- Metal shell of an RJ45 jack: carries cable noise to the chassis and holds the jack down. Distances run from the jack's face, centre plane and board top.
- Inside: plastic body 17.3 wide, 13.15 high, from 0.25 to 27.75 behind the face. Room in it for the shell's springs and tabs: recesses 0.5 deep and 2.7 wide, back to 3.4, in the roof at 5.1 either side and in each flank at height 6.5; mouth widened to 13.1 from height 4.7 to 7.7, back to 6.5; lower latch slot cut down to 0.8, back to 2.4.
- Chassis bracket: slides on from the front; window 18.2 wide, from -0.2 to 13.6 high, lying 1.02 to 1.92 behind the face. Must be touched on three sides.
- Plug: mouth 11.9 wide from height 3.9 to 10.7, latch slots below it 6.3 and 4.06 wide down to 1.0. Ground a shielded plug on both flanks.
- Lamps 1.8 x 3 at 7.75 either side, height 9.9, must show; their solder pads lie under the side walls from 13 to 17.5.
- Board holes 1.3 mm at 8 and 20, 8.8 either side.
- Separate rear cover: two tongues, 2 wide at height 6.5, latch with ends at 26.1.
- 400,000 a year.

One sheet has to be shell, spring and solder leg, so I fold it from 0.2 mm C260 brass in a progressive die and tin it over nickel.

Four fingers reach the bracket, two on the roof and one on each side. They root 8.1 mm behind the face and point forward, so the bracket rides up them as it slides on. Each crest stands 0.48 mm proud and is pressed in 0.28 mm: with a 1.8 mm width and 6.3 mm length that gives about 0.44 N and a root stress near 230 MPa, so the strip must be hard-rolled.

The front folds down into a frame with one opening for plug and lamps. Its edge keeps the lamps in their seats. Two tabs fold back into the mouth and lean 4° inward to touch a shielded plug.

Each side wall has two 1 mm legs and a 0.6 mm arch over the lamp pads, plus a window whose rear edge stops the cover's tongue.

The model, in CadQuery:

```python
"""Jack shield."""

import math
import cadquery as cq

JACK_L, JACK_W, JACK_H = 28, 17.8, 13.4
MOUTH_W, MOUTH_H, MOUTH_TOP, LEAD_IN = 11.9, 6.8, 10.7, 0.4
LATCH_H = 1.6
LEVER_H = 1.3
MOUTH_LOW = MOUTH_TOP - MOUTH_H
LATCH_LOW = MOUTH_LOW - LATCH_H
LEVER_LOW = LATCH_LOW - LEVER_H
SHIELD_T = 0.2
SHIELD_R = 0.25
SLIT = 0.45
FINGER_W, FINGER_ROOT, FINGER_END, FINGER_Y, FINGER_Z, FINGER_R = 1.8, 8.1, 0.65, 5.1, 6.5, 0.4
FINGER_RUNS = ((25, 0.35), (-22.5, 5.6), (-35, 0.6))  # bend and length of step, arm and lead-in
FRAME_W, FRAME_NOTCH_W, FRAME_NOTCH_Z = 13.1, 7.7, 0.45
LAMP_WINDOW_W = 16.6  # the frame's edge keeps each lamp in its seat
GROUND_TAB_W, GROUND_TAB_L, GROUND_TAB_Z, GROUND_TAB_ANGLE = 2.8, 5.5, 6.2, 86
SILL_TAB_W, SILL_TAB_L = 3.8, 0.8
ROOF_NOTCH_W, ROOF_NOTCH_L = 2.4, 2.4
LANCE_W = 2
LANCE_L = 2
LANCE_ROOT = 3.5
LEG_W = 1
LEG_L = 3
LEG_X = (8, 20)
LAMP_H = 3
LAMP_Z = 9.9
LAMP_LEAD_X = (14, 16.5)
PAD_ARCH_X, PAD_ARCH_H = (LAMP_LEAD_X[0] - 1.2, LAMP_LEAD_X[1] + 1.2), 0.6  # the shield clears the lamps' pads


class Wall:
    def __init__(self, outline, cutouts=(), folds=()):
        self.outline, self.cutouts, self.folds = outline, cutouts, folds


class Fold:
    def __init__(self, at, heading, width, angle, radius, wall):
        self.at, self.heading, self.width = at, heading, width
        self.angle, self.radius, self.wall = angle, radius, wall


def rounded(plan, corners):
    """Draws a closed outline; a corner's third number is its radius."""
    turns = []
    for before, (x, y, *radius), after in zip(corners[-1:] + corners[:-1], corners, corners[1:] + corners[:1]):
        corner = cq.Vector(x, y)
        if not radius:
            turns.append([corner])
            continue
        r = radius[0]
        back = (cq.Vector(*before[:2]) - corner).normalized()
        ahead = (cq.Vector(*after[:2]) - corner).normalized()
        half = back.getAngle(ahead) / 2
        reach = r / math.tan(half)
        middle = corner + (back + ahead).normalized() * (r / math.sin(half) - r)
        turns.append([corner + back * reach, middle, corner + ahead * reach])

    plan = plan.moveTo(turns[-1][-1].x, turns[-1][-1].y)
    for start, *arc in turns:
        plan = plan.lineTo(start.x, start.y)
        if arc:
            plan = plan.threePointArc(*[(p.x, p.y) for p in arc])
    return plan.close()


def symmetric(half):
    return half + [(-c[0], *c[1:]) for c in reversed(half)]


def oblong(x0, x1, y0, y1, *radius):
    return [(x0, y0, *radius), (x1, y0, *radius), (x1, y1, *radius), (x0, y1, *radius)]


def tab(width, length, *radius, folds=()):
    return Wall(symmetric([(width / 2, 0), (width / 2, length, *radius)]), (), folds)


def chain(width, radius, runs):
    """A tongue of one width: (bend, length) from its root on. Gives the first bend and the wall behind it."""
    (angle, length), *rest = runs
    if not rest:
        return angle, radius, tab(width, length, 0.15)
    return angle, radius, tab(width, length, folds=[Fold((0, length), 90, width, *chain(width, radius, rest))])


def slit(width, root, end):
    """The opening round a tongue that points to -y."""
    return symmetric([(width / 2, root), (width / 2, root + 0.1), (width / 2 + SLIT, root + 0.1), (width / 2 + SLIT, end, 0.2)])


def sheet_metal(wall, thickness):
    sheet = rounded(cq.Workplane("XY"), wall.outline)
    for cutout in wall.cutouts:
        sheet = rounded(sheet, cutout)
    sheet = sheet.extrude(thickness)
    for fold in wall.folds:
        centre = thickness + fold.radius if fold.angle > 0 else -fold.radius
        bend = (
            cq.Workplane("XZ")
            .rect(fold.width, thickness, centered=(True, False))
            .revolve(abs(fold.angle), (0, centre, 0), (fold.angle, centre, 0))
        )
        flap = sheet_metal(fold.wall, thickness).rotate((0, 0, centre), (fold.angle, 0, centre), abs(fold.angle))
        for piece in (bend, flap):
            sheet = sheet.union(piece.rotate((0, 0, 0), (0, 0, 1), fold.heading - 90).translate((*fold.at, 0)))
    return sheet


def shield_roof():
    """x across the jack, y from its face, z outward from the roof's underside."""
    knee, r = SHIELD_R + SHIELD_T, SHIELD_R
    half, drop, mid = JACK_W / 2 - knee, JACK_H - knee, (JACK_L + knee) / 2
    finger, opening = chain(FINGER_W, FINGER_R, FINGER_RUNS), slit(FINGER_W, FINGER_ROOT, FINGER_END)
    lance_x = JACK_L - knee - LANCE_ROOT
    catch = oblong(lance_x - 0.2, lance_x + LANCE_L + 0.1, drop - FINGER_Z - LANCE_W / 2 - 0.15, drop - FINGER_Z + LANCE_W / 2 + 0.15, 0.1)

    def side(s):
        front, rear = [(x + LEG_W / 2, x - LEG_W / 2, LEG_L) for x in LEG_X]
        foot = [corner for x1, x0, depth in (rear, (*PAD_ARCH_X[::-1], -PAD_ARCH_H), front)
                for corner in ((x1, drop), (x1, drop + depth, 0.3), (x0, drop + depth, 0.3), (x0, drop))]
        bay = [(c[1], drop - FINGER_Z + c[0], *c[2:]) for c in slit(FINGER_W, FINGER_ROOT, knee)]  # open to the front edge
        outline = [(knee, 0), (JACK_L, 0), (JACK_L, drop), *foot, (knee, drop), *bay[3::-1], *bay[:3:-1]]
        return Wall([(s * (mid - c[0]), *c[1:]) for c in outline], [[(s * (mid - c[0]), *c[1:]) for c in catch]],
                    [Fold((s * (mid - FINGER_ROOT), drop - FINGER_Z), 90 - 90 * s, FINGER_W, *finger)])

    tab_y, sill_z, lamp = MOUTH_W / 2 + knee, LEVER_LOW - knee, (LAMP_Z - LAMP_H / 2, LAMP_Z + LAMP_H / 2)
    tab_z = (GROUND_TAB_Z - GROUND_TAB_W / 2, GROUND_TAB_Z + GROUND_TAB_W / 2)
    mouth = [(SILL_TAB_W / 2, sill_z), (SILL_TAB_W / 2, FRAME_NOTCH_Z), (FRAME_NOTCH_W / 2, FRAME_NOTCH_Z, 0.2), (FRAME_NOTCH_W / 2, LATCH_LOW, 0.2),
             (FRAME_W / 2, LATCH_LOW, 0.2), (FRAME_W / 2, tab_z[0]), (tab_y, tab_z[0]), (tab_y, tab_z[1]), (FRAME_W / 2, tab_z[1]),
             (FRAME_W / 2, lamp[0], 0.2), (LAMP_WINDOW_W / 2, lamp[0], 0.2), (LAMP_WINDOW_W / 2, lamp[1], 0.2), (FRAME_W / 2, lamp[1]),
             (FRAME_W / 2, MOUTH_TOP + LEAD_IN + 0.1)]
    face = Wall(symmetric([(half, 0), (half, 0.2), (JACK_W / 2, 0.2), (JACK_W / 2, drop, 0.2)]), [symmetric([(c[0], drop - c[1], *c[2:]) for c in mouth])],
                [*[Fold((s * tab_y, drop - GROUND_TAB_Z), 90 + 90 * s, GROUND_TAB_W, -GROUND_TAB_ANGLE, r, tab(GROUND_TAB_W, GROUND_TAB_L, 0.5)) for s in (-1, 1)],
                 Fold((0, drop - sill_z), 270, SILL_TAB_W, -90, r, tab(SILL_TAB_W, SILL_TAB_L, 0.2))])
    notch, floor = ROOF_NOTCH_W / 2, JACK_L - ROOF_NOTCH_L
    return Wall(symmetric([(half, knee), (half, JACK_L), (notch, JACK_L), (notch, floor - 0.5, 0.15), (notch - 0.4, floor - 0.5, 0.15), (notch - 0.4, floor, 0.15)]),
                [[(s * FINGER_Y + c[0], *c[1:]) for c in opening] for s in (-1, 1)],
                [*[Fold((s * FINGER_Y, FINGER_ROOT), 270, FINGER_W, *finger) for s in (-1, 1)],
                 Fold((0, knee), 270, 2 * half, -90, r, face),
                 *[Fold((s * half, mid), 90 - 90 * s, JACK_L - knee, -90, r, side(s)) for s in (-1, 1)]])


result = sheet_metal(shield_roof(), SHIELD_T)
```
